Some buyers order sheet guards for the open sides of the tracks. Every robot leaves us ready for them, with four fixing points a side that carry the guard clear of the frame.

Each point starts on the frame's flat outer face, at a 6.6 mm hole with an M6 thread behind it. The track's edge lies 35.5 mm outboard of that face. Guard, fixing point and screw head may end flush with it but not beyond, or they widen the robot. The guard is 1.5 mm sheet and the screw's head is 6 mm high. A kick or a wall puts up to 250 N across one point's outer end. Water, salt and grit reach it. That makes 480 pieces a year.

Length comes first: 35.5 mm to the track's edge, less 6 mm of screw head and 1.5 mm of guard, leaves 28 mm.

The post is a plain sleeve, 12 mm across with a 6.6 mm bore, and one M6 screw clamps guard, post and frame together. It needs no thread of its own and has no right way round.

A kick of 250 N at 28 mm gives 7 N m, or 45 MPa in the sleeve's section of 154 mm³. A screw preload of about 6 kN adds 6,000 / 79 mm² = 76 MPa. Aluminium 6061-T6 yields at about 275 MPa, so it carries both.

It is turned from 12 mm bar, with 0.5 mm chamfers on the outer edges, and anodised against salt.

The part in build123d (millimetres):

```python
"""Guard post."""

from build123d import *

CLEAR = {3: 3.4, 4: 4.5, 5: 5.5, 6: 6.6, 8: 9, 10: 11, 12: 13.5}
GUARD_POST_L = 28
SPACER_D = 12
ADD = Mode.ADD


def rounded(corners):
    """A sketch through corners (x, y) or (x, y, radius)."""
    with BuildSketch() as outline:
        Polygon(*[c[:2] for c in corners], align=None)
        for x, y, r in (c for c in corners if len(c) == 3):
            fillet(outline.vertices().sort_by_distance((x, y, 0))[0], r)
    return outline.sketch


def spun(corners, on=Plane.XY, mode=ADD):
    """Revolves a half section given as (diameter, z) or (diameter, z, chamfer)."""
    at = [Vector(c[0] / 2, c[1]) for c in corners]
    points = []
    for k, c in enumerate(corners):
        near = (at[k - 1], at[(k + 1) % len(at)])
        points += [at[k] + (n - at[k]).normalized() * c[2] for n in near] if len(c) == 3 else [at[k]]
    section = Plane(on.origin, x_dir=on.x_dir, z_dir=-on.y_dir) * rounded([(p.X, p.Y) for p in points])
    revolve(section, Axis(on.origin, on.z_dir), mode=mode)


with BuildPart() as post:
    spun([(CLEAR[6], 0), (SPACER_D, 0, 0.5), (SPACER_D, GUARD_POST_L, 0.5), (CLEAR[6], GUARD_POST_L)])

result = post.part
```
